Two gear trains stand back to back in a toy's gearbox. Design what parts them, stops their gears moving inward and bears the half axles' 2 mm tips. Datum: mid-plane; x forward and z up from the floor under the axle, mm.

- Axles: (0, 19), tips 0.1 from the mid-plane. Output gears, 28 across, are hollow to 1.8 from it.
- Gear pins, 1.5: shared at (17.6, 22.7), gears from 0.6; left (20.2, 32.4) and right (27.6, 23.6), gears from 7.25.
- Motor cans, 20 across with flats 15 apart, pass through at (21.8, 41.8), flats level, and (37.1, 23.6), flats upright.
- Halves: joined by 2 mm screws at (43.2, 42.8) and (−6.2, 36), where each has a lug 5.6 across with a 3.9 recess, 1.4 deep. Their walls, 1.1 thick, enclose one room: a case with corners at (8.8, 12.9), (45.3, 12.9), (45.3, 35), (32.5, 50.1) and (8.8, 50.1), rounded to 4, joined to a round chamber of radius 14.6 about the axle. Below 8.4 the halves are cut away.

A stalled output gear pushes with 4.7 N. Greased; 100,000 a year.

One nylon moulding does all three jobs. The plate is 1 mm thick, which leaves 0.1 mm to the shared-pin gears. It follows the gearbox walls, so the halves clamp it.

At the axle a tube 4.4 mm across reaches 1.7 mm each way into the hollow output gears, 0.1 mm short of their webs. Its 2.1 mm bore takes both tips. The support lies almost under the teeth: even with the whole 4.7 N on one tip, pressure is 4.7 / (2 × 1.1) = 2.1 MPa between the chamfers.

The other gears start 7.25 mm out, so a slim boss runs to 7.15 mm on each side as their stop.

Round each screw stands a hollow dowel, 3.8 mm across, reaching 1.2 mm into both halves, so the halves need no separate locating pins. Chamfered windows pass the motor cans with 0.12 mm all round and hold them upright while the box is being closed.

The part in FreeCAD (millimetres):

```python
"""Centre plate. It stops every gear inward and bears the axles' tips. While the gearbox is closed it holds pins, motors and axles upright,
and its hollow dowels locate the halves. x is forward, y up, z to the right."""

import math
import FreeCAD as App
import Part
from FreeCAD import Vector

LEFT, RIGHT = 1, -1
SIDES = (LEFT, RIGHT)
ROUND_DRAFT = 1
SMALL_CLEAR = 2.2
AXLE_Z = 19
AXLE_D = 2
LEAD_IN = 0.3  # chamfer of bores and posts
MODULE = 0.5
MOTOR_Z, FIRST_Z, FIRST_PINION_Z, SECOND_Z, LAST_PINION_Z, OUTPUT_Z = 9, 29, 11, 29, 18, 54
PIN_D = 1.5
RUNNING_PLAY = 0.1  # across the bores for the axles' tips and the gear pins
OUTPUT_FACE = (0.8, 2.9)
OUTPUT_WEB = 1.1
FIRST_PINION = (7.25, 9.6)
MOTOR_D = 20
MOTOR_FLATS = 15
SECOND_WAY = 12
FIRST_WAY, MOTOR_WAY, MOTOR_TURN = {LEFT: 75, RIGHT: 5}, {LEFT: 80, RIGHT: 0}, {LEFT: 180, RIGHT: 90}
CASE_WALL = 1.1
CASE_CORNER = 4
PLATE = 1
CASE_OUTLINE = ((8.8, 12.9), (45.3, 12.9), (45.3, 35), (32.5, 50.1), (8.8, 50.1))
CHAMBER_R = 14.6
CHAMBER_FOOT = 8.4
INNER_BEARING_D = 4.4
CAN_PLAY = 0.12
THRUST_BOSS = 3.2
INNER_PLAY = 0.1
CASE_LUGS = ((43.2, 42.8), (-6.2, 36))
LUG_D = 5.6
DOWEL = (3.8, 1.2)
ROUND_SLOPE = math.tan(math.radians(ROUND_DRAFT))
UP = Vector(0, 0, 1)


def polar(radius, angle, centre=(0, 0)):
    return centre[0] + radius * math.cos(math.radians(angle)), centre[1] + radius * math.sin(math.radians(angle))


def taper_pin(at, d, z0, z1, d1=None):
    """An upright round pin or hole from z0 to z1; it narrows toward z1 by the draft, or to d1."""
    length = abs(z1 - z0)
    end = d1 / 2 if d1 else d / 2 - length * ROUND_SLOPE
    if end == d / 2:
        pin = Part.makeCylinder(end, length)
    elif z1 > z0:
        pin = Part.makeCone(d / 2, end, length)
    else:
        pin = Part.makeCone(end, d / 2, length)
    pin.Placement = App.Placement(Vector(*at, min(z0, z1)), App.Rotation(UP, math.degrees(math.atan2(0.6, 0.8))))
    return pin


def boss(at, d, root, tip):
    """An upright boss, d across at its tip."""
    return taper_pin(at, d + 2 * abs(tip - root) * ROUND_SLOPE, root, tip, d)


def bore(at, d, z0, z1):
    return taper_pin(at, d, z0, z1, d)


def lead_in(at, d, z, way):
    """The chamfer at the mouth of a bore that runs up (1) or down (-1) from z."""
    return taper_pin(at, d + 2 * LEAD_IN, z, z + way * (LEAD_IN + 0.1), d - 0.2)


AXLE = (0, AXLE_Z)
SECOND_AT = polar(MODULE * (LAST_PINION_Z + OUTPUT_Z) / 2, SECOND_WAY, AXLE)
FIRST_AT = {hand: polar(MODULE * (FIRST_PINION_Z + SECOND_Z) / 2, FIRST_WAY[hand], SECOND_AT) for hand in SIDES}
MOTOR_AT = {hand: polar(MODULE * (MOTOR_Z + FIRST_Z) / 2, MOTOR_WAY[hand], FIRST_AT[hand]) for hand in SIDES}
PIN_BORE = PIN_D + RUNNING_PLAY


def motor_outline(hand, z, grow=0.0):
    """The wire around a motor's can at height z."""
    r, flat = MOTOR_D / 2 + grow, MOTOR_FLATS / 2 + grow
    x = math.sqrt(r**2 - flat**2)
    a, b, c, d = Vector(x, -flat, 0), Vector(x, flat, 0), Vector(-x, flat, 0), Vector(-x, -flat, 0)
    outline = Part.Wire([
        Part.Arc(a, Vector(r, 0, 0), b).toShape(),
        Part.makeLine(b, c),
        Part.Arc(c, Vector(-r, 0, 0), d).toShape(),
        Part.makeLine(d, a),
    ])
    outline.Placement = App.Placement(Vector(*MOTOR_AT[hand], z), App.Rotation(UP, MOTOR_TURN[hand]))
    return outline


def case_outline(grow, z):
    """The wire around the case at height z, with round corners."""
    corners = [Vector(x, y, z) for x, y in CASE_OUTLINE]
    radius = CASE_CORNER + grow
    arcs = []
    for i, corner in enumerate(corners):
        # outward normals of the sides before and after the corner
        before = (corner - corners[i - 1]).normalize().cross(UP)
        after = (corners[(i + 1) % len(corners)] - corner).normalize().cross(UP)
        middle = before + after
        centre = corner - middle * (CASE_CORNER / (1 + before.dot(after)))
        middle.normalize()
        arcs.append((centre + before * radius, centre + middle * radius, centre + after * radius))
    edges = []
    for i, arc in enumerate(arcs):
        edges += [Part.makeLine(arcs[i - 1][2], arc[0]), Part.Arc(*arc).toShape()]
    return Part.Wire(edges)


def can_lead_in(hand, z, way):
    """The chamfer at the mouth of a pocket or window for a motor's can, which runs up (1) or down (-1) from z."""
    sections = [motor_outline(hand, z + way * depth, CAN_PLAY + more) for depth, more in ((0, LEAD_IN), (LEAD_IN + 0.1, -0.1))]
    return Part.makeLoft(sections, True)


face, bearing = PLATE / 2, OUTPUT_FACE[1] - OUTPUT_WEB - INNER_PLAY
thrust, axle_bore, dowel = FIRST_PINION[0] - INNER_PLAY, AXLE_D + RUNNING_PLAY, face + DOWEL[1]

plate = Part.Face(case_outline(CASE_WALL, -face)).extrude(Vector(0, 0, PLATE))
plate = plate.fuse([
    Part.makeCylinder(CHAMBER_R + CASE_WALL, PLATE, Vector(*AXLE, -face)),
    *(Part.makeCylinder(LUG_D / 2, PLATE, Vector(*at, -face)) for at in CASE_LUGS),
])
plate = plate.cut(Part.makeBox(40, 2 * CHAMBER_FOOT, PLATE, Vector(-20, -CHAMBER_FOOT, -face))).removeSplitter()
for hand in SIDES:
    plate = plate.cut(Part.Face(motor_outline(hand, -face, CAN_PLAY)).extrude(Vector(0, 0, PLATE)))
    plate = plate.cut(can_lead_in(hand, -hand * face, hand))

posts = [bore(AXLE, INNER_BEARING_D, -bearing, bearing), *(boss(FIRST_AT[hand], THRUST_BOSS, 0, -hand * thrust) for hand in SIDES)]
for at in CASE_LUGS:
    posts.append(bore(at, DOWEL[0], LEAD_IN - dowel, dowel - LEAD_IN))
    posts += [taper_pin(at, DOWEL[0], way * (dowel - LEAD_IN), way * dowel, DOWEL[0] - 2 * LEAD_IN) for way in (1, -1)]
plate = plate.fuse(posts)

holes = [bore(AXLE, axle_bore, -bearing, bearing), *(lead_in(AXLE, axle_bore, way * bearing, -way) for way in (1, -1))]
holes += [bore(at, SMALL_CLEAR, -dowel, dowel) for at in CASE_LUGS]
for at, start in ((SECOND_AT, face), (FIRST_AT[LEFT], face), (FIRST_AT[RIGHT], thrust)):
    holes += [bore(at, PIN_BORE, -thrust, start), lead_in(at, PIN_BORE, start, -1)]
plate = plate.cut(holes)

result = plate
Part.show(result)
```
